Belly and frame of a 136 g toy quadcopter that lands on its skids with about 130 N at worst. 100,000 a year. Datum: centre of the seam; x to nose, z up, r along arms at 45°; mm.
- Upper shell: 1.7 screws from below, r 50, 90, 124.2
- Drives: plate underside z −1.1, 2.0 peg holes r 112, ±11.2 across; gear 17.8 wide, down to −13.8; motor shaft r 102, to −13.9
- Lamp lenses: flange underside z −4.5, body 24×6.6, r 72.5, screw r 57
- Board: underside z −1.2, holes ±15, ±11.5
- Cell 43×25×9 and plugs 14×6.4×3.4, from below
- Door: 1.5 pins x 25, z −18.7; tail barb 7 wide, z −18.5
- Skids: pegs 4.6×2.6 at ±31, ±27; screws ±25, ±27; z −14.2
- Switch: ears 15 apart, y 21.5, z −5.7; 3×3 knob, down through the skin, slides 3 along x
- Battery lead: two 1.2 wires, pulled when unplugging
- Camera lead: three 0.7 wires, down at 22, −20.4
- Arm leads: a 1.0 motor wire, gripped, over a 0.6 lamp wire, ±4.2 across each arm at r 50

Nearly everything enters along z, so I lay bay, screw wells, lens windows and bosses in that direction and mould the shell in ABS. Only the two hinge holes and the latch window need slides.

The skin is 0.9 mm. The bay is 54 × 31 × 13.8 mm under a 1 mm roof that also carries the board's posts. End stops 44.4 mm apart hold the cell, and a thin wall keeps its plugs in a channel beside it. The roof has a 1.0 mm slot that squeezes the 1.2 mm battery wires, so a pull stops there.

The notches for the arm leads don't grip yet: they are 1.0 mm wide at the foot and 1.06 mm at the mouth, so the 1.0 mm motor wire lies loose and can lift out before the upper shell is on. They must narrow to 0.8 mm at the foot, which squeezes the motor wire by nearly 0.2 mm and still lets the 0.6 mm lamp wire pass.

Ribs brace the skid sockets against the bay, because the landing load arrives there; a drop test must prove them. Tongues stand 5.5 mm above the seam to guide the upper shell on. Each pod's floor is open between five spokes, under the gear.

CAD program (build123d, mm):

```python
"""Lower shell."""

import math
from bisect import bisect
from functools import cache
from itertools import accumulate
from build123d import *

ARM = 112  # centre to rotor axis
NOSE = 45
HEADINGS = (90, 0, 270, 180)  # arms 1 to 4: front left, front right, rear right, rear left
CORNERS = ((1, 1), (1, -1), (-1, -1), (-1, 1))  # the same arms: (forward, to the left)
SKIN, WALL, RIB, DRAFT, PLAY = 0.9, 1.0, 0.9, 0.6, 0.15
POD_R = 14.5
RIM = ((22.9, 22.9), (30, 18.2), (40, 15), (56, 11.7), (74, 9), (87, 8), (94, 8.7), (100, 11.6), (106, 13.7), (ARM, POD_R))  # along an arm, half width
CROWN = ((0, 20, 2), (30, 18.3, 2.2), (55, 14, 2.4), (75, 11.2, 2.5), (92, 10, 2.7), (ARM, 9.5, 2.9))  # from the centre, height, fullness
BELLY = ((0, 15, 2), (30, 13.5, 2.2), (55, 10, 2.5), (74, 8.4, 2.6), (85, 8.7, 2.7), (92, 11.3, 3), (98, 14.5, 3.4), (104, 15.8, 3.7), (ARM, 16, 3.8))
LEAN = 0.1  # how far the skin leans in from the seam: its draft
PILOT, CLEAR, BOSS, WELL, WELL_BOSS = 1.35, 1.9, 3.6, 3.6, 5.4
ROOT_X = 50
ROOT_SPLIT = 4
ROOT_SEAT = 2.6
NECK_X = 90
NECK_SEAT = -2.3
TIP_X = ARM + 12.2
TIP_SEAT = -1.6
TONGUE_X, TONGUE_Z, WAIST_RIB = 76, 5.5, 28  # the tongues lead the upper shell in before it touches the drives
MOTOR_WIRE = 1.0
CELL_WIRE = 1.2
NOTCH_Y, NOTCH_Z = 4.2, 1.2  # a notch should grip the motor wire, with the lamp wire under it
WHEEL_Z = -13.3
PLATE_Z = -1.1
EAR_Y = 11.2
PEG_D = 1.6
POD_VENT = (3.2, 8.4, 5, 1.8)  # inner and outer radius, spokes, their width
GILLS = (57.5, 6.8, 2.8, 3, 3.4, 1.2)  # along the arm, across, pitch, count, length, width
LENS_X = 72.5
LENS_L = 24
LENS_W = 6.6
LENS_SEAT = -4.5
LENS_SCREW_X = 57
BAY_L, BAY_W, BAY_R, ROOF, MOUTH = 54, 31, 0.5, -6.7, -20.5
CELL, CELL_X, CELL_Y, CELL_Z = (43, 25, 9), 0.8, 2.2, -17.9
CELL_ROOM, CELL_PLAY, STOP_LEAD = 44.4, 0.35, 0.6  # between the end stops, at each side, and the stops' chamfer
DIVIDER_Y, DIVIDER_X, DIVIDER_Z = CELL_Y - CELL[1] / 2 - CELL_PLAY - RIB / 2, -13, -16.4  # the wall between the cell and the channel of its leads
DOOR_T = 1.1
DOOR_STOP_Y = 8
HINGE_X = 25
HINGE_R = 1.8
PIN_D = 1.5
HINGE_Z = MOUTH + HINGE_R
LIP_DROP, LIP_WALL, LIP_L = 5.5, 1.8, 7  # the open door rests on this lip, so far under its pins
LIP_Z, PIN_END = HINGE_Z - LIP_DROP, BAY_W / 2 + LIP_WALL
BAY_FLARE = (ROOF - MOUTH) * math.tan(math.radians(DRAFT))
BARB_W = 7
BARB_Z = -18.5
LATCH_WINDOW = 2.7
SILL_Z = BARB_Z - 0.3
POWER_SOCKET = (6.4, 3.4)
CELL_SOCKET_L, CELL_PLUG_GRIP, CELL_SOCKET_X, CRADLE = 8, 6, 12, 1.2  # the mated pair lies on edge in a cradle, on the door
CELL_SOCKET_Z = MOUTH + DOOR_T + 0.1 + POWER_SOCKET[0] / 2
ROOF_HOLE, LEAD_GRIP = (-24.6, -12, 3.8, 6.8), (-20.2, -14, 6.4, 2)  # forward, left, length, width or height: the socket passes the hole, its lead is pulled into the slot
LEAD_SQUEEZE = 0.2  # the slot is so much narrower than the lead, and keeps the pull of unplugging off the solder joints
BOARD_Z = -1.2
BOARD_HOLES = (15, 11.5)
SWITCH_Y = 21.5
SWITCH_Z = -5.7
SWITCH_EARS = 15
SWITCH_TRAVEL = 3
KNOB = 3
LEAD_HOLE = (22, -20.4, 6, 4)  # forward, left, length, width
SKID_Y = 27
SKID_Z = -14.2
SKID_PEG_X = 31
SKID_SCREW_X = 25
SKID_TAB_W = 6.8
SKID_PEG = (4.6, 2.6)
UP = (Align.CENTER, Align.CENTER, Align.MIN)
CUT = Mode.SUBTRACT
BELOW = -25


def flare(root, tip, draft=DRAFT):
    return 2 * abs(tip - root) * math.tan(math.radians(draft))


def post(d, root, tip, mode=Mode.ADD, draft=DRAFT):
    """A round boss or cored hole along z: d across at its tip, wider toward its root."""
    ends = (d + flare(root, tip, draft)) / 2, d / 2
    with Locations((0, 0, min(root, tip))):
        if draft:
            Cone(*(ends if root < tip else ends[::-1]), abs(tip - root), align=UP, mode=mode)
        else:
            Cylinder(d / 2, abs(tip - root), align=UP, mode=mode)


def pad(length, width, root, tip, r=0, mode=Mode.ADD, draft=DRAFT):
    """A rib, pad or cored pocket along z: length by width at its tip, with corners of r, wider toward its root."""
    more = flare(root, tip, draft)
    with BuildSketch() as foot:
        if r >= width / 2:
            SlotOverall(length + more, width + more)
        elif r:
            RectangleRounded(length + more, width + more, r + more / 2)
        else:
            Rectangle(length + more, width + more)
    way = Vector(0, 0, abs(tip - root))
    solid = Solid.extrude_taper(foot.face(), way, draft) if draft else Solid.extrude(foot.face(), way)
    add((solid if root < tip else solid.mirror(Plane.XY)).moved(Pos(0, 0, root)), mode=mode)


def on_arms(x):
    return PolarLocations(x, 4, -NOSE)


def mirrored(x, y):
    return Locations(*[(i * x, j * y) for i, j in CORNERS])


def curve_through(rows, start, end):
    points = [Vector(row) for row in rows]
    run = [0, *accumulate((b - a).length for a, b in zip(points, points[1:]))]
    return Edge.make_spline(points, [Vector(start).normalized(), Vector(end).normalized()], parameters=run, scale=False)


def table(pairs):
    keys = [key for key, _ in pairs]

    def value(key):
        i = min(max(bisect(keys, key), 1), len(keys) - 1)
        (a, p), (b, q) = pairs[i - 1], pairs[i]
        return p + (q - p) * (key - a) / (b - a)
    return value


@cache
def skin(rows, wall=0.0, stations=40, steps=12):
    """The cross-shaped dome over the seam, wall inside its outer face: half an arm is lofted from rim to spine and mirrored,
    the pod's end is revolved, and both are patterned. The sections flow into each other at the waist."""
    rim, spine = curve_through(RIM, (1, -1), (1, 0)), curve_through(rows, (1, 0), (1, 0))
    fine = [k / 500 for k in range(501)]
    spread = table([(p.X**2 - p.Y**2, p.X * p.Y) for p in rim.positions(fine)])
    height = table([(p.X, p.Y) for p in spine.positions(fine)])
    fullness = table([(p.X, p.Z) for p in spine.positions(fine)])

    def outside(x, y, z):
        up, n = z / height(math.hypot(x, y)), fullness(math.hypot(x, y))
        return abs(x * y / spread(abs(x * x - y * y))) ** n + LEAN * up + (1 - LEAN) * abs(up) ** n - 1

    def point(foot, edge, turn):
        way, near, far = (edge - foot) * math.cos(turn) + Vector(0, 0, height(foot.X) * math.sin(turn)), 0.5, 1.5
        for _ in range(24):
            middle = (near + far) / 2
            near, far = (middle, far) if outside(*(foot + way * middle)) < 0 else (near, middle)
        p = foot + way * near
        normal = Vector(*(outside(*(p + d)) - outside(*(p - d)) for d in (Vector(0.2, 0, 0), Vector(0, 0.2, 0), Vector(0, 0, 0.2))))
        return p - normal.normalized() * wall

    sections = []
    for k in range(stations + 1):
        edge = rim @ (k / stations)
        foot = Vector(edge.X - RIM[0][0] * (1 - k / stations) ** 4, 0, 0)
        points = [point(foot, edge, math.pi / 2 * j / steps) for j in range(steps + 1)]
        points[0].Z = points[-1].Y = 0
        if k == stations:
            points = [Vector(ARM, p.Y, p.Z) for p in points]
        sections.append(Edge.make_spline(points, parameters=list(range(steps + 1))))
    flank = Shell.make_loft([Wire([section]) for section in sections]).face()
    pod = Face.revolve(sections[-1], -180, Axis((ARM, 0, 0), (0, 0, 1)))
    dome = Shell([face.rotate(Axis.Z, a - NOSE) for a in HEADINGS for face in (flank, flank.mirror(Plane.XZ), pod)])
    sole = Face(Wire([edge for edge in dome.edges() if abs((edge @ 0.5).Z) < 1e-3]))
    return Solid(Shell([*dome.faces(), sole]))


def crown(wall=0.0):
    return skin(CROWN, wall)


@cache
def belly(wall=0.0):
    return skin(BELLY, wall).mirror(Plane.XY)


def cell_stop(way, y, width, tip):
    """A rib under the bay's roof, at the cell's nose (1) or tail (-1), with a chamfer that leads the pouch in."""
    with BuildPart() as stop:
        with Locations((CELL_X + way * (CELL_ROOM + WALL) / 2, y)):
            pad(WALL, width, ROOF, tip)
        chamfer(stop.edges().group_by(Axis.Z)[0].sort_by(Axis.X)[0 if way > 0 else -1], STOP_LEAD)
    return stop.part


def bay_ribs():
    """What places the cell, its mated plugs and the door in the bay."""
    plugs_l, plugs_top = CELL_SOCKET_L + CELL_PLUG_GRIP, CELL_SOCKET_Z + POWER_SOCKET[0] / 2 + 0.1
    nose, cradle_y = CELL_X + CELL_ROOM / 2 + WALL / 2, DIVIDER_Y - (RIB / 2 + CRADLE) / 2
    with BuildPart() as ribs:
        add([cell_stop(1, BAY_W / 2, 8, HINGE_Z + 4), cell_stop(1, DIVIDER_Y + 2, 4 + RIB, HINGE_Z + 4),
             cell_stop(-1, BAY_W / 2, 8, HINGE_Z + 4), cell_stop(-1, DIVIDER_Y + 2.8, 3.6, CELL_Z + CELL[2] - 3)])
        with Locations((CELL_X, BAY_W / 2)), GridLocations(CELL[0] / 2, 1, 2, 1):
            pad(RIB, BAY_W - CELL[1] - 2 * (CELL_Y + CELL_PLAY), ROOF, CELL_Z + 1.5)
        with Locations(((DIVIDER_X + nose) / 2, DIVIDER_Y)):
            pad(nose - DIVIDER_X, RIB, ROOF, DIVIDER_Z)
        with Locations((CELL_SOCKET_X - plugs_l / 2, cradle_y)), GridLocations(plugs_l + RIB + 0.6, 1, 2, 1):
            pad(RIB, RIB / 2 + CRADLE, ROOF, DIVIDER_Z + 0.5)
        with Locations((CELL_SOCKET_X - CELL_SOCKET_L / 2 - 1, cradle_y)), GridLocations(CELL_SOCKET_L / 2, 1, 2, 1):
            pad(RIB, RIB / 2 + CRADLE, ROOF, plugs_top)
        with Locations((-BAY_L / 2, DOOR_STOP_Y), (-BAY_L / 2, -DOOR_STOP_Y)):
            pad(2.4, RIB, ROOF, MOUTH + DOOR_T)
    return ribs.part


plate_top, hole_x, hole_y, hole_l, hole_w = ROOF + WALL, *LEAD_HOLE
with BuildPart() as fittings:
    with on_arms(ROOT_X):
        pad(RIB, 30, BELOW, ROOT_SPLIT)
        post(WELL_BOSS, BELOW, ROOT_SPLIT)
        with Locations((0, NOTCH_Y), (0, -NOTCH_Y)):  # wire notches
            pad(3, MOTOR_WIRE, ROOT_SPLIT, NOTCH_Z, mode=CUT)
    with on_arms(TONGUE_X), Locations((0, 9), (0, -9)):
        pad(RIB, 8, BELOW, TONGUE_Z)
    with PolarLocations(WAIST_RIB + 4, 4):
        pad(8, RIB, BELOW, TONGUE_Z)
    with on_arms(LENS_X):
        pad(LENS_L + 2 * (PLAY + RIB), LENS_W + 2 * (PLAY + RIB), BELOW, LENS_SEAT, LENS_W)
    with on_arms(LENS_SCREW_X + 1):
        pad(BOSS + 2, BOSS, BELOW, LENS_SEAT, BOSS)
    with on_arms(NECK_X):
        post(WELL_BOSS, BELOW, PLATE_Z)
    with on_arms(TIP_X + 3):
        pad(WELL_BOSS + 6, WELL_BOSS, BELOW, 0, WELL_BOSS)
    with on_arms(ARM), PolarLocations(EAR_Y + 2, 2, 90):  # seats and pegs of the drives
        pad(6.4, PEG_D + 0.3, BELOW, PLATE_Z, PEG_D + 0.3)
    with on_arms(ARM), PolarLocations(EAR_Y, 2, 90):
        post(PEG_D, PLATE_Z, PLATE_Z + 1.8, draft=2)
    pad(BAY_L + 2 * WALL, BAY_W + 2 * WALL, BELOW, plate_top, BAY_R + WALL)
    with mirrored(*BOARD_HOLES):
        post(BOSS, plate_top, BOARD_Z)
    with Locations(LEAD_GRIP[:2]):  # cheeks of the slot that grips the battery lead
        pad(LEAD_GRIP[2] - 3, CELL_WIRE + 2 * RIB, plate_top, plate_top + LEAD_GRIP[3])
    with Locations((SWITCH_EARS / 2, SWITCH_Y), (-SWITCH_EARS / 2, SWITCH_Y)):
        post(BOSS, BELOW, SWITCH_Z)
    with mirrored((SKID_PEG_X + SKID_SCREW_X) / 2, SKID_Y):
        pad(SKID_PEG_X - SKID_SCREW_X + BOSS, BOSS, BELOW, SKID_Z + 6, BOSS)
    with mirrored(SKID_PEG_X, SKID_Y):
        post(SKID_TAB_W, BELOW, SKID_Z + 6)
    corner, well = Vector(BAY_L + WALL, BAY_W + WALL) / 2, Vector(ROOT_X, 0).rotate(Axis.Z, NOSE)
    middle, brace = (corner + well) / 2, well - corner
    with Locations(*[Pos(i * middle.X, j * middle.Y) * Rot(0, 0, i * j * brace.get_angle(Vector(1, 0))) for i, j in CORNERS]):  # braces of the skids' sockets
        pad(brace.length, RIB, BELOW, plate_top - 0.5)
with BuildPart() as inside:
    add(fittings.part)
    add(belly(SKIN / 2), mode=Mode.INTERSECT)
with BuildPart() as tongues:  # what stands above the seam locates the upper shell
    add(fittings.part)
    with on_arms(TIP_X):
        Box(20, 10, 60, mode=CUT)
    add(crown(SKIN + PLAY), mode=Mode.INTERSECT)
with BuildPart() as outside:
    pad(BAY_L + 2 * (WALL + BAY_FLARE), BAY_W + 2 * (WALL + BAY_FLARE), plate_top, MOUTH, BAY_R + WALL)
    with mirrored((SKID_PEG_X + SKID_SCREW_X) / 2, SKID_Y):
        pad(SKID_PEG_X - SKID_SCREW_X + SKID_TAB_W + 0.2, SKID_TAB_W + 0.2, -8, SKID_Z, SKID_TAB_W, draft=3)
    with Locations((BAY_L / 2 + LIP_WALL - LIP_L / 2, 0)):
        pad(LIP_L, 2 * PIN_END, ROOF, LIP_Z, BAY_R + WALL)
    add(belly(SKIN / 2), mode=CUT)
with BuildPart() as bay:
    pad(BAY_L, BAY_W, BELOW, ROOF, BAY_R)
    add(bay_ribs(), mode=CUT)
    with Locations((HINGE_X, 0, HINGE_Z)):
        Cylinder(PIN_D / 2 + 0.1, 2 * PIN_END + 2, rotation=(90, 0, 0))
    with Locations((-BAY_L / 2, 0, SILL_Z)):
        Box(4, BARB_W + 0.8, LATCH_WINDOW, align=UP)
    with Locations(ROOF_HOLE[:2]):
        pad(*ROOF_HOLE[2:], ROOF, plate_top, 0.4, draft=0)
    with Locations(LEAD_GRIP[:2]):
        pad(LEAD_GRIP[2], CELL_WIRE - LEAD_SQUEEZE, ROOF, plate_top + LEAD_GRIP[3], draft=0)
with BuildPart() as holes:
    for x, seat in ((ROOT_X, ROOT_SEAT), (NECK_X, NECK_SEAT)):
        with on_arms(x):
            post(WELL, BELOW, seat)
            post(CLEAR, seat, ROOT_SPLIT, draft=0)
    with on_arms(TIP_X + 3):
        pad(WELL + 6, WELL, BELOW, TIP_SEAT, WELL)
    with on_arms(TIP_X):
        post(CLEAR, TIP_SEAT, 1, draft=0)
    with on_arms(LENS_X):
        pad(LENS_L + 2 * PLAY, LENS_W + 2 * PLAY, BELOW, LENS_SEAT, LENS_W)
    with on_arms(LENS_SCREW_X):
        post(PILOT, LENS_SEAT, LENS_SEAT - 4.5, draft=0)
    x, y, pitch, count, length, width = GILLS
    with on_arms(x), GridLocations(pitch, 1, count, 1), Locations(*[Pos(0, side * y) * Rot(0, 0, side * 65) for side in (1, -1)]):
        pad(length, width, BELOW, -3, width)
    inner, outer, spokes, spoke = POD_VENT
    with BuildSketch(Plane.XY.offset(BELOW), mode=Mode.PRIVATE) as vents:
        Circle(outer)
        Circle(inner, mode=CUT)
        with PolarLocations(outer / 2, spokes):
            Rectangle(outer + 1, spoke, mode=CUT)
        fillet(vents.vertices(), 0.6)
    with on_arms(ARM):
        add([Solid.extrude(vent, (0, 0, WHEEL_Z - BELOW)) for vent in vents.sketch.faces()])
    add(bay.part)
    with mirrored(*BOARD_HOLES):
        post(PILOT, BOARD_Z, plate_top, draft=0)
    with Locations((SWITCH_EARS / 2, SWITCH_Y), (-SWITCH_EARS / 2, SWITCH_Y)):
        post(PILOT, SWITCH_Z, SWITCH_Z - 5.1, draft=0)
    with Locations((0, SWITCH_Y)):
        pad(KNOB + SWITCH_TRAVEL + 0.6, KNOB + 0.6, BELOW, SWITCH_Z - 2, 0.3)
    with Locations((hole_x, hole_y)):
        pad(hole_l, hole_w, BELOW, -10, 1)
    with mirrored(SKID_PEG_X, SKID_Y), Locations(Rot(0, 0, 90)):
        pad(SKID_PEG[0] + 0.2, SKID_PEG[1] + 2 * PLAY, SKID_Z, SKID_Z + 5, SKID_PEG[0])
    with mirrored(SKID_SCREW_X, SKID_Y):
        post(PILOT, SKID_Z, SKID_Z + 5, draft=0)
with BuildPart() as shell:
    add(belly())
    add(belly(SKIN), mode=CUT)
    add([inside.part, outside.part])
    add(tongues.part)
    add(holes.part, mode=CUT)

result = shell.part
```
